In a thumb prosthesis this link takes the stump's push and carries the fingertip; 300 a year, in sweat and washing.

Datum: rear hinge axis, x forward, y toward the nail, z along the pins.
- Front hinge at x 57.9, y −8.1. Both hinge barrels end at z 3.65 and need 0.35 mm to this link.
- Both pins come from below: 3.79 mm shoulder entering 1.4 mm, then 2.6 mm of M3 × 0.35 end.
- The stump's ring bears on y 2.8 at x 30.6, z 2.4, in a channel 8 mm wide. Its M3 screw, with 6 mm washer, comes from the nail side and must shift 2 mm each way.
- Stop flats on the yoke, as they meet the link. Bent: at 201°, 0.4 mm nailward of the axis. Straight: at 184°, 3.8 mm palmward, up to z 6; and at 42°, 2.1 mm nailward.
- Loads: 350 N at the ring, or 11 N m on the straight stops.

The hinges sit at one height and the ring's seat lower, so the link has to change level and depth along its length. I mill it from 420 stainless, harden it to 48 HRC and grind the two 3.8 mm pilots.

It is a bar 4.2 mm wide with 5.6 mm eyes. The eyes are 4 mm thick, z 4 to 8: 1.4 mm of pilot and 2.6 mm of thread. At the seat the bar deepens to 7.8 mm, which fills the ring's channel with 0.2 mm to spare and stops the ring twisting. A pocket 2.2 mm deep takes the washer, and a slot 7 mm long gives the screw its 2 mm each way.

Behind the rear eye a tapered heel reaches 9.2 mm. One flank meets the yoke when bent, the other when straight, while the link's back meets the third flat. That pair takes the 11 N m as a couple, which eases the load on the pin. A 1.3 mm bevel runs along the nail-side edge.

CAD program (CadQuery, mm):

```python
"""Drive link."""

from math import acos, atan2, cos, degrees, hypot, radians, sin, tan

import cadquery as cq

DRIVE_LENGTH, DRIVE_DROP = 58.5, 8  # rear hinge A to front hinge C, and its angle below the ring seat
STRAIGHT = 10  # ring seat against the yoke, thumb straight
FLEXION = 45  # full travel of A
RING_TRAVEL = 2  # each way
M3 = 3
EYE_D = 5.6
PIN_D = 3.8
PILOT_DEPTH = 1.4
THREAD_D = 3
LEAD_IN, LEAD_ANGLE = 0.3, 30  # depth of the lead-in at each pilot's mouth, and its angle to the axis
SMALL_CORNER_R = 1.05
LINK_W, LINK_ROUND, EYE_BLEND = 4.2, 0.4, 3
BEVEL, BEVEL_START, BEVEL_RUN = 1.3, 3.4, 5.5  # along the nail-side edge; it runs out toward each eye
DRIVE_TOP, DRIVE_UNDER, DRIVE_WAIST, DRIVE_BELLY = 8, 4, 6.3, -1.5
SEAT_X, SEAT_Y, SEAT_Z = 30.6, 4.9, 2.4  # middle of the ring seat
DRIVE_KNEE, DRIVE_ELBOW = (5.5, SEAT_Y, 6), (45, SEAT_Y, 8)
HEEL_REACH, HEEL_R, HEEL_ROOT_X, HEEL_ROOT_R = 8.3, 0.9, 1, 2  # behind A, under the yoke's neck: it ends the travel both ways
HEEL_FALL = [(-10.5, 5.6, 0), (-2.5, DRIVE_TOP, 4)]  # its upper side
DRIVE_UPPER = [*HEEL_FALL, (5, DRIVE_TOP, 20), (25, DRIVE_WAIST, 30), (41, DRIVE_WAIST, 20), (53, DRIVE_TOP, 15), (66, DRIVE_TOP, 0)]
DRIVE_LOWER = [(HEEL_FALL[0][0], DRIVE_UNDER, 0), (6.5, DRIVE_UNDER, 8), (26, DRIVE_BELLY, 12), (37, DRIVE_BELLY, 7), (45, 3.1, 9), (52.5, DRIVE_UNDER, 15), (66, DRIVE_UNDER, 0)]
POCKET_L, POCKET_W, POCKET_DEPTH = 13.4, 6.4, 2.2
SLOT_W = 3.3
HEAD_UNDER = 3.5
NECK_KNEE_X = -12.5
NOSE_X = -1.5
NOSE_UNDER = 0.8


def polar(r, angle, centre=(0, 0)):
    return centre[0] + r * cos(radians(angle)), centre[1] + r * sin(radians(angle))


def heading(a, b):
    return degrees(atan2(b[1] - a[1], b[0] - a[0]))


def apart(a, b):
    return hypot(b[0] - a[0], b[1] - a[1])


PIVOT_A = (0, 0)
DRIVE_EYE = polar(DRIVE_LENGTH, -DRIVE_DROP)
LEAD_FLARE = LEAD_IN * tan(radians(LEAD_ANGLE))
SEAT_FACE = SEAT_Y + LINK_W / 2
DRIVE_LINE = [(*PIVOT_A, 0), DRIVE_KNEE, DRIVE_ELBOW, (*DRIVE_EYE, 0)]
NECK_SLOPE = heading((NECK_KNEE_X, HEAD_UNDER), (NOSE_X, NOSE_UNDER))
NECK_CLEAR = NOSE_UNDER * cos(radians(NECK_SLOPE)) - NOSE_X * sin(radians(NECK_SLOPE))
HEEL_ANGLE, HEEL_OFFSET = 180 + NECK_SLOPE + FLEXION - STRAIGHT, HEEL_R - NECK_CLEAR
SEAT_IN_LINK = cq.Plane((SEAT_X, SEAT_FACE, SEAT_Z), (1, 0, 0), (0, 1, 0))
THROUGH, NEAR = 40, 1e-4  # longer than any piece is thick; for picking corners


def path(corners, close=False, plane="XY"):
    """Straight lines through corners (x, y, radius), each rounded; the first one is sharp."""
    line = cq.Workplane(plane).moveTo(*corners[0][:2])
    for before, corner, after in zip(corners, corners[1:], [*corners[2:], corners[0]]):
        at, r = corner[:2], corner[2]
        if r == 0:
            line = line.lineTo(*at)
            continue
        back, on = heading(at, before), heading(at, after)
        half = ((on - back + 180) % 360 - 180) / 2
        opening = radians(abs(half))
        reach = r / tan(opening)
        line = line.lineTo(*polar(reach, back, at)).threePointArc(
            polar(r / sin(opening) - r, back + half, at), polar(reach, on, at)
        )
    return (line.close() if close else line.wire()).val()


def teardrop(a, ra, b, rb):
    """Two circles and their outer tangents."""
    way, spread = heading(a, b), degrees(acos((ra - rb) / apart(a, b)))
    return (
        cq.Workplane()
        .moveTo(*polar(ra, way + spread, a))
        .lineTo(*polar(rb, way + spread, b))
        .threePointArc(polar(rb, way, b), polar(rb, way - spread, b))
        .lineTo(*polar(ra, way - spread, a))
        .threePointArc(polar(-ra, way, a), polar(ra, way + spread, a))
        .close()
        .extrude(1)
    )


def on_circle(vertices, centre, r):
    return [v for v in vertices if abs(apart(centre, v.toTuple()) - r) < NEAR]


def pivot_seat(length):
    """The bore for a pivot screw's shoulder from z = 0 up, and the tapped hole behind it."""
    r, thread = PIN_D / 2, THREAD_D / 2
    return (
        cq.Workplane("XZ")
        .polyline([(0, -LEAD_IN), (r + 2 * LEAD_FLARE, -LEAD_IN), (r, LEAD_IN), (r, PILOT_DEPTH), (thread, PILOT_DEPTH), (thread, length), (0, length)])
        .close()
        .revolve(360, (0, 0, 0), (0, 1, 0))
    )


def link_plan(line, heel):
    """A link seen along its pins: a bar on the centre line, blended into an eye at each end."""
    eyes, centre = [line[0][:2], line[-1][:2]], path(line)
    bar = cq.Workplane(obj=centre.offset2D(LINK_W / 2)[0]).toPending().extrude(1)
    plan = bar.union(cq.Workplane().pushPoints(eyes).circle(EYE_D / 2).extrude(1)).faces("<Z").wires().val()
    for eye in eyes:
        plan = plan.fillet2D(EYE_BLEND, [v for v in on_circle(plan.Vertices(), eye, EYE_D / 2) if centre.distance(v) < LINK_W / 2 + NEAR])
    shape = teardrop((HEEL_ROOT_X, HEEL_ROOT_R - NECK_CLEAR), HEEL_ROOT_R, (HEEL_REACH, HEEL_OFFSET), HEEL_R).rotate((0, 0, 0), (0, 0, 1), heel)
    rim = shape.faces("<Z").wires().val()
    plan = cq.Workplane(obj=plan).toPending().extrude(1).union(shape).faces("<Z").wires().val()
    return plan.fillet2D(SMALL_CORNER_R, [v for v in on_circle(plan.Vertices(), eyes[0], EYE_D / 2) if rim.distance(v) < NEAR])


def link_blank(line, side, heel):
    """The plan cut to the side profile, with rounded edges."""
    profile = cq.Workplane("XZ", obj=side).toPending().extrude(2 * THROUGH).translate((0, THROUGH, 0))
    return (
        cq.Workplane(obj=link_plan(line, heel))
        .toPending()
        .extrude(2 * THROUGH)
        .translate((0, 0, -THROUGH))
        .intersect(profile)
        .edges("not(|Y or |Z)")
        .fillet(LINK_ROUND)
    )


def bevel_sections(line, side, count=33):
    """Wedges across a link's nail-side edge, on the upper side of its profile."""
    centre, profile, up, spare = path(line), cq.Face.makeFromWires(side), cq.Vector(0, 0, 1), 2 * LINK_ROUND
    length = centre.Length()
    run, sections = length - 2 * BEVEL_START, []
    for s in [run * k / (count - 1) for k in range(count)]:
        t = (BEVEL_START + s) / length
        along = centre.tangentAt(t)
        out = cq.Vector(-along.y, along.x, 0)
        edge = centre.positionAt(t) + out * (LINK_W / 2)
        upright = cq.Edge.makeLine(cq.Vector(edge.x, 0, -THROUGH), cq.Vector(edge.x, 0, THROUGH))
        edge += up * max(v.Z for v in upright.intersect(profile).Vertices())
        leg = (BEVEL + LINK_ROUND) * sin(radians(90 * min(s / BEVEL_RUN, (run - s) / BEVEL_RUN, 1))) + LINK_ROUND
        sections.append(cq.Wire.makePolygon([edge - out * leg + up * spare, edge + out * spare - up * leg, edge + (out + up) * (1.5 * spare)], close=True))
    return sections


def ring_slot():
    """For the ring's screw, from the middle of the seat."""
    return cq.Workplane(SEAT_IN_LINK).slot2D(M3 + 2 * RING_TRAVEL, SLOT_W).extrude(-LINK_W)


drive_side = path([*DRIVE_UPPER, *DRIVE_LOWER[::-1]], close=True, plane="XZ")
link = (
    link_blank(DRIVE_LINE, drive_side, HEEL_ANGLE)
    .cut(cq.Workplane(obj=cq.Solid.makeLoft(bevel_sections(DRIVE_LINE, drive_side))))
    .cut(cq.Workplane(SEAT_IN_LINK).slot2D(POCKET_L, POCKET_W).extrude(-POCKET_DEPTH))
    .cut(ring_slot())
)
for eye in (PIVOT_A, DRIVE_EYE):
    link = link.cut(pivot_seat(DRIVE_TOP - DRIVE_UNDER).translate((*eye, DRIVE_UNDER)))

result = link
```
